- Front of a motor drive: closes the case, guards live terminals, frames ports and display. x right, y back, z up from its lower left front corner; mm.
- Shell: 92×180, from y = 20; side windows at y 23.75–27.5, z 20–33 and 147–160.
- Heat-sink arms carry the front: x 3.8–27, z 5.5–16.5, to y = 17, with two earth screws at x 9.5 and 20.5, z 11, whose wires leave downward; x 21.6–27, z 160–170, to y = 12.
- Ten terminals, pitch 11, centred at x 19, z 76, face y = 17. Ring-lugged wires leave leftward.
- D-subs at x 78: posts 47.04 apart at z 78, 24.99 at z 34. RJ45s: x 71–84.5, z 108–140.4.
- Digits 30×10 at x 71, z 168.5, y = 7.7; four keys at z 152.5, x 59–83. Their board, its face at y = 14.7, is screwed to the front at x 57 and 85, z 159.5.
- Lamp: x 7.7, z 142.6.
- Hinged covers: terminals, axis x 24.5, y 4.2; display, axis y 3.4, z 176.5.
- IP20. 6,000 yearly.

So many openings and hinges in one face call for one moulding, in flame-retardant PC-ABS. The panel is 2 mm thick, and the hollow behind it is rounded by 1 mm.

The terminals lie in a bay, 31 × 136 mm, whose left rim is set back 8 mm. Slots 8 mm wide run on to 17.5 mm, past the terminals' face, so each lug lies flat. The teeth between them keep fingers out.

The display has its own recess, 7.7 mm deep, so its cover closes flush.

Both covers turn on 2 mm axles moulded with the front. Behind the terminal cover's axles and the flap's inner one, a window lets a blade of the core form the back. The flap's outer axle is left to the side slide that also makes the snaps.

Tongues 8 mm long carry 0.6 mm barbs into the shell. They only hold the front on: its weight and pushes from the side go to the heat sink's arms, one in a window and one in a socket, each with 0.15 mm of play sideways.

The part in CadQuery (millimetres):

```python
"""Front."""

import math
import cadquery as cq

CASE_W = 92
CASE_H = 180
CASE_CORNER = 1.5
WALL, FRONT_WALL, FRONT_D, DRAFT = 2.2, 2.5, 20, 0.5
PANEL_T, LAP_T, LAP_L, TONGUE_L = 2, 1.1, 3, 8
INSIDE_R, SHUT_OFF = PANEL_T / 2, 3  # the front's inside corners, and the lean of its windows, where the mould's halves shut on each other
SNAP_Z, SNAP_W, SNAP_Y, BARB = (26.5, 153.5), 15, (24, 27.5), 0.6
SEAM_X, FLAP_Z, FLAP_T, FLAP_DEEP, FLAP_PIVOT, FLAP_OPEN = 50, 147.5, 1.5, 7.7, (3.4, 176.5), 101
BAY_W, BAY_H, BAY_RIM = 31, 136, 8
WIRE_SLOT, WIRE_FLOOR = 8, 17.5  # a slot in the bay's rim for each lug, down past its seat
DETENT_AT = (2.6, 0.55)
DETENT = (0.7, 0.35, 0.5)
CHANNEL_X = 26.8  # from here to the bay's edge, a channel with a floor runs beside the cover
DOOR_T = 1.6
DOOR_PIVOT = (24.5, 4.2)
DOOR_HINGES = (27.5, 113.5)
HINGE_BACK = 11
AXLE_D, FORK_T, PLAY = 2, 3, 0.2
LAMP_AT, LAMP_HOLE = (7.7, 142.6), 3.2
PORT_X, RJ45_Z, RJ45_L, RJ45_H = 78, 124.2, 32.4, 13.5
DSUB_44, DSUB_15 = (78, 47.04), (34, 24.99)  # centre and post spacing of D-sub shells B and E
BLANK_AT, BLANK = (79, 10), (12, 9.5)
DISPLAY_AT, DISPLAY = (71, 168.5), (30, 10, 7)
KEYS_X = (59, 67, 75, 83)
KEYS_Z = 152.5
BUTTON_D = 5
DISPLAY_SCREWS = [(57, 159.5), (85, 159.5)]
PLATE_X = 22
PLATE_T = 5
PLATE_Z = (10, 170)
ARM_W = 10
ARM_PLAY = 0.15
SOCKET_WALL = 1.4
EARTH_X, EARTH_Y, EARTH_Z, EARTH_SCREWS = 3.8, (17, 25), (5.5, 16.5), [(9.5, 11), (20.5, 11)]  # the lower arm ends in an earth block in the terminal bay
POWER_X = 12
CONTROL_X = 84.5
TERMINAL_Z = 76
TERMINAL_POLES = 10
TERMINAL_PITCH = 11
TERMINAL_H = 14
POLES_AT = [TERMINAL_PITCH * ((TERMINAL_POLES - 1) / 2 - k) for k in range(TERMINAL_POLES)]  # L1 L2 L3 B3 B2 B1 U V W N, from the top
LINKED = (3, 4)  # the poles B3 and B2


def polar(r, degrees):
    return r * math.cos(math.radians(degrees)), r * math.sin(math.radians(degrees))


def slope(degrees):
    return math.tan(math.radians(degrees))


ROOT_X = PLATE_X + PLATE_T
DISPLAY_Y = FLAP_DEEP + DISPLAY[2]


def at_y(y, x=0, z=0):
    """The plane across y, seen from the front: its coordinates are x and z."""
    return cq.Workplane("XZ", origin=(x, y, z))


def span(y, u0, u1, v0, v1, radius=0):
    """A rectangle between two pairs of sizes, on the plane across y."""
    plane = at_y(y, (u0 + u1) / 2, (v0 + v1) / 2)
    if radius:
        return plane.placeSketch(cq.Sketch().rect(abs(u1 - u0), abs(v1 - v0)).vertices().fillet(radius))
    return plane.rect(abs(u1 - u0), abs(v1 - v0))


def block(x0, x1, y0, y1, z0, z1):
    """A box between three pairs of sizes."""
    centre = ((x0 + x1) / 2, (y0 + y1) / 2, (z0 + z1) / 2)
    return cq.Workplane("XY", origin=centre).box(abs(x1 - x0), abs(y1 - y0), abs(z1 - z0))


def cone_y(r0, r1, height, x, y, z):
    """A cone that starts at y and points rearward."""
    return cq.Solid.makeCone(r0, r1, height, cq.Vector(x, y, z), cq.Vector(0, 1, 0))


def case_outline(y, inset=0):
    return span(y, inset, CASE_W - inset, inset, CASE_H - inset, max(CASE_CORNER - inset, 0.6))


def snap_barb(x, y0, y1, z, way):
    """A catch seen from above, on a wall at x: its square face at y0, its ramp toward y1, standing out along way."""
    points = [(x - 0.3 * way, y0), (x + BARB * way, y0), (x + BARB * way, y0 + 0.25 * (y1 - y0)), (x, y1), (x - 0.3 * way, y1)]
    return cq.Workplane("XY", origin=(0, 0, z)).polyline(points).close().extrude(SNAP_W / 2 - 1.5, both=True)


def dsub_window(z, posts):
    """The opening round a D-sub's shell and its two posts."""
    half = (posts - 5.4) / 2
    shell = span(0, PORT_X - 5.8, PORT_X + 5.8, z - half, z + half, 2.6).extrude(-PANEL_T)
    return shell.union(at_y(0, PORT_X, z).slot2D(posts + 6.4, 6.4, 90).extrude(-PANEL_T))


FLAP_AXLES = [(SEAM_X, SEAM_X + FLAP_T + 0.3), (CASE_W - FLAP_T - 0.75, CASE_W - 0.2)]
DOOR_GAP = FORK_T + 2 * PLAY
DOOR_LUGS = DOOR_GAP / 2 + 1.8  # half the height of a pair
CATCH_Z, CATCH_W, CATCH_Y = TERMINAL_Z + POLES_AT[LINKED[0]], 7, (3.6, 6.2)  # beside B3, which takes no wire
BAY_WEBS = [TERMINAL_Z + POLES_AT[k] - TERMINAL_PITCH / 2 for k in (6, 9)] + [CATCH_Z]
EARTH_WINDOW = ((EARTH_X - ARM_PLAY, ROOT_X + ARM_PLAY), (EARTH_Z[0] - ARM_PLAY, EARTH_Z[1] + ARM_PLAY))
SKIN = FRONT_D * slope(DRAFT)


def detent_studs():
    """Places as y and z. One lies in the mouth of the flap's fork while it is shut, the other while it is open."""
    (y, z), reach, lead = FLAP_PIVOT, math.hypot(*DETENT_AT), math.degrees(math.atan2(*DETENT_AT[::-1]))
    return [(y + a, z + b) for a, b in (polar(reach, lead), polar(reach, -FLAP_OPEN - lead))]


def front_pocket(floor, outline, *walls):
    """A hollow of the front from its back to a floor at y, rounded inside; it spares the walls' rectangles."""
    depth = FRONT_D - floor
    lean = depth * slope(DRAFT)
    pocket = span(FRONT_D, *outline).extrude(depth, taper=DRAFT)
    for x0, x1, z0, z1 in walls:  # each wall is thickest at the floor
        pocket = pocket.cut(span(floor, x0 - lean, x1 + lean, z0 - lean, z1 + lean).extrude(-depth, taper=DRAFT))

    def is_rounded(edge):
        c = edge.Center()
        at_corner = min(abs(a - b) for a, b in zip((c.x, c.x, c.z, c.z), outline)) < INSIDE_R
        return c.y < floor + 0.1 or (c.y < FRONT_D - 0.1 and at_corner)

    return pocket.edges().filter(is_rounded).fillet(INSIDE_R)


def arm_socket():
    """A tube on the back of the front's panel, blended into it inside and outside."""
    mouth, blend = FRONT_D - PANEL_T, PANEL_T / 4
    x0, x1, z0, z1 = PLATE_X - 0.4 - ARM_PLAY, ROOT_X + ARM_PLAY, PLATE_Z[1] - ARM_W - 0.4, PLATE_Z[1] + 0.4
    hollow = span(mouth, x0, x1, z0, z1).extrude(mouth - PANEL_T, taper=DRAFT).edges("not >Y").fillet(blend)
    tube = span(
        mouth, x0 - SOCKET_WALL, x1 + SOCKET_WALL, z0 - SOCKET_WALL, z1 + SOCKET_WALL, blend + SOCKET_WALL
    ).extrude(mouth - PANEL_T, taper=-DRAFT)
    foot = cq.selectors.BoxSelector((x0 - 2, PANEL_T - 0.1, z0 - 2), (x1 + 2, PANEL_T + 0.1, z1 + 2))
    return (
        block(x0 - 3, x1 + 3, PANEL_T / 2, PANEL_T, z0 - 3, z1 + 3)
        .union(tube)
        .edges(foot)
        .fillet(blend)
        .cut(hollow)
    )


def axle_window(x0, x1, y0, y1, z0, z1, leaning):
    """The way of a core's blade behind an axle. It opens rearward, from y0 to y1, by the lean of each side: left, right, below and above."""
    wires = []
    for y in (y0, y1):
        left, right, below, above = ((y - y0) * slope(lean) for lean in leaning)
        wires.append(span(y, x0 - left, x1 + right, z0 - below, z1 + above).val())
    return cq.Workplane(obj=cq.Solid.makeLoft(wires))


def cover_axle_window(z):
    return axle_window(DOOR_PIVOT[0] - AXLE_D / 2 - 0.4, CHANNEL_X, HINGE_BACK, FRONT_D, z - DOOR_LUGS, z + DOOR_LUGS, (SHUT_OFF, DRAFT, SHUT_OFF, SHUT_OFF))


def flap_axle_window():
    """Behind the recess it runs on as a shallow groove in the top wall."""
    (y, z), r, sides = FLAP_PIVOT, AXLE_D / 2, (SEAM_X - 0.3, FLAP_AXLES[0][1] + 0.1)
    wide = r + (FLAP_DEEP - y) * slope(SHUT_OFF)
    window = axle_window(*sides, y, FLAP_DEEP, z - r, z + r, (0, 0, SHUT_OFF, SHUT_OFF))
    return window.union(axle_window(*sides, FLAP_DEEP, FRONT_D + LAP_L, z - wide, z + wide, [DRAFT] * 4))


floor, tongue_end, r = FRONT_D - PANEL_T, FRONT_D + TONGUE_L, AXLE_D / 2
front = case_outline(FRONT_D).extrude(FRONT_D, taper=DRAFT).faces("<Y").edges().chamfer(0.5)
front = front.union(case_outline(FRONT_D, LAP_T + 0.1).extrude(-LAP_L))  # the lip that enters the shell
for z in SNAP_Z:
    front = front.union(block(LAP_T + 0.1, CASE_W - LAP_T - 0.1, FRONT_D, tongue_end, z - SNAP_W / 2 + 0.5, z + SNAP_W / 2 - 0.5))

# hollow from behind, round the walls of the terminal bay and of the display's recess
front = front.cut(
    span(tongue_end, FRONT_WALL, CASE_W - FRONT_WALL, FRONT_WALL, CASE_H - FRONT_WALL, 1).extrude(tongue_end - FRONT_D, taper=DRAFT)
)
low, right, top, wall = FRONT_WALL + 0.1, CASE_W - FRONT_WALL - 0.1, CASE_H - FRONT_WALL - 0.1, PANEL_T - 0.2
front = (
    front.cut(front_pocket(PANEL_T, (low, right, low, top), (0, BAY_W + wall, 0, BAY_H + wall), (SEAM_X - wall, CASE_W, FLAP_Z - wall, CASE_H)))
    .cut(front_pocket(BAY_RIM + PANEL_T, (CHANNEL_X + wall, BAY_W + 3 * PANEL_T, low, BAY_H + 3 * PANEL_T)))
    .cut(front_pocket(FLAP_DEEP + PANEL_T, (SEAM_X - 3 * PANEL_T, right, FLAP_Z - 3 * PANEL_T, top)))
    .cut(span(0, SEAM_X - 0.1, CASE_W + 2, FLAP_Z - 0.1, CASE_H + 2).extrude(-FLAP_DEEP, taper=DRAFT))
    .cut(span(0, WALL, CHANNEL_X, WALL, BAY_H).extrude(-floor, taper=DRAFT))
)
# the wires leave over the bay's low rims
front = front.cut(span(0, -2, BAY_W, -2, BAY_H).extrude(-BAY_RIM, taper=DRAFT))
# each lug lies flat in a slot; the teeth between them keep fingers out
front = front.cut(
    at_y(BAY_RIM)
    .pushPoints([(0, TERMINAL_Z + at) for at in POLES_AT if TERMINAL_Z + at != CATCH_Z])
    .rect(2 * WALL + 1, WIRE_SLOT)
    .extrude(BAY_RIM - WIRE_FLOOR, taper=DRAFT)
).cut(
    at_y(BAY_RIM)
    .pushPoints([(x, 0) for x, _ in EARTH_SCREWS])
    .rect(WIRE_SLOT, 2 * WALL + 1)
    .extrude(BAY_RIM - WIRE_FLOOR, taper=DRAFT)
)
# webs on the left rim carry the cover; the upper one has its catch
for z in BAY_WEBS:
    half = CATCH_W / 2 + 2.5 if z == CATCH_Z else 1.2
    front = front.union(span(BAY_RIM, SKIN, WALL, z - half, z + half).extrude(BAY_RIM - DOOR_T, taper=DRAFT))
front = front.cut(block(-1, WALL, *CATCH_Y, CATCH_Z - CATCH_W / 2 - PLAY, CATCH_Z + CATCH_W / 2 + PLAY))
half = TERMINAL_POLES * TERMINAL_PITCH / 2 + 1
front = front.cut(
    span(FRONT_D, POWER_X - 0.3, POWER_X + TERMINAL_H + 0.3, TERMINAL_Z - half, TERMINAL_Z + half).extrude(PANEL_T + 1)
)

# the heat sink's arms carry the front: the lower by its earth block in a window, the upper in a socket
front = front.cut(
    span(FRONT_D, *EARTH_WINDOW[0], *EARTH_WINDOW[1]).extrude(FRONT_D - EARTH_Y[0] + 0.5, taper=DRAFT)
).union(arm_socket())

# the cover's axles, each between two lugs on the channel's wall, over a window that frees it from the mould
x, y = DOOR_PIVOT
for z in DOOR_HINGES:
    for reach, lug_top in ((x + r + 0.4, y - 1.5), (CHANNEL_X + 0.5, BAY_RIM)):
        for side in (-1, 1):
            lug = span(HINGE_BACK, x - r - 0.3, reach, z + side * (DOOR_GAP / 2 - 0.1), z + side * DOOR_LUGS)
            front = front.union(lug.extrude(HINGE_BACK - lug_top, taper=DRAFT))
    front = front.cut(cover_axle_window(z))
    front = front.union(cq.Workplane("XY", origin=(x, y, z)).cylinder(DOOR_GAP + 1, r))

# the flap's axles: the inner one over a window too, the outer one standing out from a single lug, freed by the side slide
y, z = FLAP_PIVOT
for lug in (FLAP_AXLES[0][1], FLAP_AXLES[1][0] - 2):
    front = front.union(span(FLAP_DEEP, lug, lug + 2, z - 2.6, z + r + 0.2).extrude(FLAP_DEEP - y + 1.3, taper=DRAFT))
front = front.cut(flap_axle_window())
for x0, x1 in FLAP_AXLES:
    centre = ((x0 + x1) / 2 - 0.25 * (x0 > SEAM_X), y, z)
    front = front.union(cq.Workplane("YZ", origin=centre).cylinder(x1 - x0 + (0.5 if x0 > SEAM_X else 1), r))
# the outer lug carries the two studs of the flap's detent
front = front.union(
    span(FLAP_DEEP, FLAP_AXLES[1][0] - 2, FLAP_AXLES[1][0], z - 3.4, z - 1.5).extrude(FLAP_DEEP - FLAP_T - PLAY, taper=DRAFT)
)
for at in detent_studs():
    front = front.union(
        cq.Workplane(obj=cq.Solid.makeCone(*DETENT[:2], DETENT[2] + 0.1, cq.Vector(FLAP_AXLES[1][0] - 0.1, *at), cq.Vector(1, 0, 0)))
    )
# the open flap lands on this ledge
front = front.union(
    span(FLAP_DEEP, FLAP_AXLES[0][1] + 1, FLAP_AXLES[1][0] - 1, z - 0.4, z + r + 0.2).extrude(FLAP_DEEP - y, taper=DRAFT)
)

# ports and charge lamp
front = (
    front.cut(
        span(0, CONTROL_X - RJ45_H - 0.2, CONTROL_X + 0.2, RJ45_Z - RJ45_L / 2 - 0.2, RJ45_Z + RJ45_L / 2 + 0.2).extrude(-PANEL_T)
    )
    .cut(dsub_window(*DSUB_44))
    .cut(dsub_window(*DSUB_15))
    .cut(at_y(0, *LAMP_AT).circle(LAMP_HOLE / 2).extrude(-PANEL_T))
    .cut(cq.Workplane(obj=cone_y(LAMP_HOLE / 2 + 0.4, LAMP_HOLE / 2, 0.4, LAMP_AT[0], 0, LAMP_AT[1])))
)
# the style line, and the blank for an optional port
front = front.cut(span(0, SEAM_X - 0.6, SEAM_X + 0.6, -1, FLAP_Z + 1).extrude(-0.6)).cut(
    at_y(0, *BLANK_AT).placeSketch(cq.Sketch().rect(*BLANK).vertices().fillet(0.6)).extrude(-0.6)
)
# display and keys
front = front.cut(at_y(FLAP_DEEP, *DISPLAY_AT).rect(DISPLAY[0] + 0.4, DISPLAY[1] + 0.4).extrude(-PANEL_T)).cut(
    at_y(FLAP_DEEP).pushPoints([(x, KEYS_Z) for x in KEYS_X]).circle(BUTTON_D / 2 + PLAY).extrude(-PANEL_T)
)
for x, z in DISPLAY_SCREWS:
    boss, bore = DISPLAY[2] - 1, DISPLAY[2] - 1.3
    front = front.union(cq.Workplane(obj=cone_y(2.45, 2.35, boss, x, DISPLAY_Y - boss, z)))
    front = front.cut(cq.Workplane(obj=cone_y(0.82, 0.88, bore, x, DISPLAY_Y - bore, z)))

for z in SNAP_Z:
    for x, way in ((LAP_T + 0.1, -1), (CASE_W - LAP_T - 0.1, 1)):
        front = front.union(snap_barb(x, SNAP_Y[0], SNAP_Y[1] - 0.3, z, way))

result = front
```
